A touchscreen hangs on a jointed arm that is moved by hand, and this part is the upright pivot of a joint. It is held in a 24 mm bore, 26 mm deep, in the lower member. The upper member turns on it in a bronze bush of 24 mm bore that reaches 29.5 mm above the lower member's face and closes by about 0.05 mm when it is fitted. An M6 screw in the upper member, 18 mm above that face, presses on the part to set the friction and must keep the arm from being lifted off. The screen's 6 mm cable runs up through the joint. With the arm stretched out and someone pushing on the screen, the joint sees about 150 N m. We need 180 a year.

The lower 26 mm are 24.06 mm in diameter and press into the bore. The journal above is 23.9 mm, which still leaves play after the bush has closed. It ends at 29.5 mm, level with the bush.

At the friction screw's height there is a groove 7 mm wide and 21 mm in diameter. The M6 screw bears on its floor, so marks never reach the bush, and the groove's sides stop the arm from lifting off.

A 14 mm bore passes the cable with room to thread it. The groove is then the weakest section, with 730 mm³: 150 N m gives 206 MPa, below C45's yield of about 300 MPa.

All diameters are turned from bar in one chucking, so journal and seat share an axis and the arm swings level. Black oxide protects the steel and hardly changes the fits.

The part in OpenSCAD (millimetres):

```openscad
// Spindle.
// Hollow for the screen's cable; the friction screw bears in its groove

$fn = 96;

PRESS = 0.06;
SPINDLE_D = 24;
SPINDLE_SEAT = 26;
SPINDLE_H = 30;
WAY_D = 14;
SPINDLE_PLAY = 0.1;  // the bush closes by half of it when it is pressed in
GROOVE_Z = 18;
GROOVE_W = 7;
GROOVE_D = 21;

module spindle() {
    seat_r = (SPINDLE_D + PRESS) / 2;
    r = (SPINDLE_D - SPINDLE_PLAY) / 2;
    low = GROOVE_Z - GROOVE_W / 2;
    high = GROOVE_Z + GROOVE_W / 2;

    rotate_extrude()
        polygon([
            [WAY_D / 2, -SPINDLE_SEAT],
            [seat_r - 1, -SPINDLE_SEAT],
            [seat_r, 1 - SPINDLE_SEAT],
            [seat_r, -1],
            [r, -0.5],
            [r, low],
            [GROOVE_D / 2, low],
            [GROOVE_D / 2, high],
            [r, high],
            [r, SPINDLE_H - 1.5],
            [r - 1, SPINDLE_H - 0.5],
            [WAY_D / 2, SPINDLE_H - 0.5]
        ]);
}

spindle();
```
